The front castor of a mower swivels in two ball bearings, 10 × 26 × 8 mm, and this part holds them in a glass-filled polypropylene tower. Let z = 0 be the tower's lower face. The tower is 65 mm long. Its bore is 35.92 mm over the lowest 8 mm, 33.92 mm over the top 8 mm, and between them it widens downward from 34.02 to 34.88 mm. The bearings lie at z = 0 to 8 and 57 to 65. A kerb can push with 216 N, 58 mm below z = 0. When the mower is lifted, the castor's stem slides down through the bearings, and the lower one must stay in place. The castor's fork turns 8 mm below the tower. Wet grass and soil reach the lower end. 20,000 are needed each year.

The push is 62 mm below the lower bearing's middle, and the bearings are 57 mm apart. The lower one therefore sees 216 × 119 / 57 = 451 N and the upper one 235 N. Polypropylene seats would creep under that, so a sleeve of stainless 304, turned from tube, takes the bearings and spreads the load.

The foot is 36 mm and the rest 34 mm in diameter; foot and head are knurled and bite into the tower's two lands. The step between them, at z = 8, bears on the plastic and carries the mower's weight on this wheel.

Each bearing has a seat of 25.995 mm against a shoulder, with a 23 mm bore between. The foot runs on 3.6 mm below the tower, clear of the fork. In this lip a groove of 27.2 × 1.3 mm takes a circlip, which keeps the lower bearing up when the stem drops.

The part in build123d (millimetres):

```python
"""Castor housing. Its foot and head are knurled, and bite into the tub's tower."""

import math
from build123d import *

RIM_Z = 165
SEAT_FIT = 0.005  # a bored seat is this much under its bearing (K7); a shoulder holds the ring
CASTOR_BEARING, TOWER_Z = (10, 26, 8), 100  # bearing 6000-2RS
CIRCLIP_GROOVE, CIRCLIP_SLOT, CIRCLIP_Z, HOUSING_LIP = 27.2, 1.3, -1.4, 3.6  # its groove, from the bearing's lower face, and the housing's lip below the tower
HOUSING_D = (36, 34)
HOUSING_BORE = 23
HOUSING_LAND = 8


def outline(corners, plane=Plane.XY):
    """A face from corners (u, v, radius); a radius of 0 stays sharp."""
    path = []
    for a, p, b in zip(corners[-1:] + corners[:-1], corners, corners[1:] + corners[:1]):
        at = Vector(p[:2])
        m, n = ((Vector(q[:2]) - at).normalized() for q in (a, b))
        half = math.radians(m.get_angle(n)) / 2
        leg, bulge = p[2] / math.tan(half), p[2] / math.sin(half) - p[2]
        path.append((at + m * leg, at + (m + n).normalized() * bulge, at + n * leg))
    edges = []
    for (start, middle, end), following in zip(path, path[1:] + path[:1]):
        edges += [Edge.make_three_point_arc(start, middle, end)] if (start - end).length > 1e-6 else []
        edges.append(Edge.make_line(end, following[0]))
    return plane * Face(Wire(edges))


def post(at, d, z0, z1, draft=0, plane=Plane.XY):
    """A round of diameter d at z0, narrowing toward z1 by the draft."""
    base = Plane(plane.from_local_coords((*at[:2], z0)), x_dir=plane.x_dir, z_dir=plane.z_dir * math.copysign(1, z1 - z0))
    height = abs(z1 - z0)
    return Solid.make_cone(d / 2, d / 2 - height * math.tan(math.radians(draft)), height, base) if draft else Solid.make_cylinder(d / 2, height, base)


def turned(profile):
    """A solid of revolution about z from corners (r, z) or (r, z, radius)."""
    return Solid.revolve(outline([(*p, 0)[:3] for p in profile], Plane.XZ), 360, Axis.Z)


(foot, head), bore, seat, width, c = (d / 2 for d in HOUSING_D), HOUSING_BORE / 2, (CASTOR_BEARING[1] - SEAT_FIT) / 2, CASTOR_BEARING[2], 0.4
top = RIM_Z - TOWER_Z
with BuildPart() as housing:
    add(turned([(seat + c, -HOUSING_LIP), (foot, -HOUSING_LIP), (foot, HOUSING_LAND), (head, HOUSING_LAND), (head, top - c), (head - c, top), (seat + c, top), (seat, top - c), (seat, top - width),
                (bore, top - width), (bore, width), (seat, width), (seat, c - HOUSING_LIP)]))
    add(post((0, 0), CIRCLIP_GROOVE, CIRCLIP_Z, CIRCLIP_Z + CIRCLIP_SLOT), mode=Mode.SUBTRACT)

result = housing.part
```
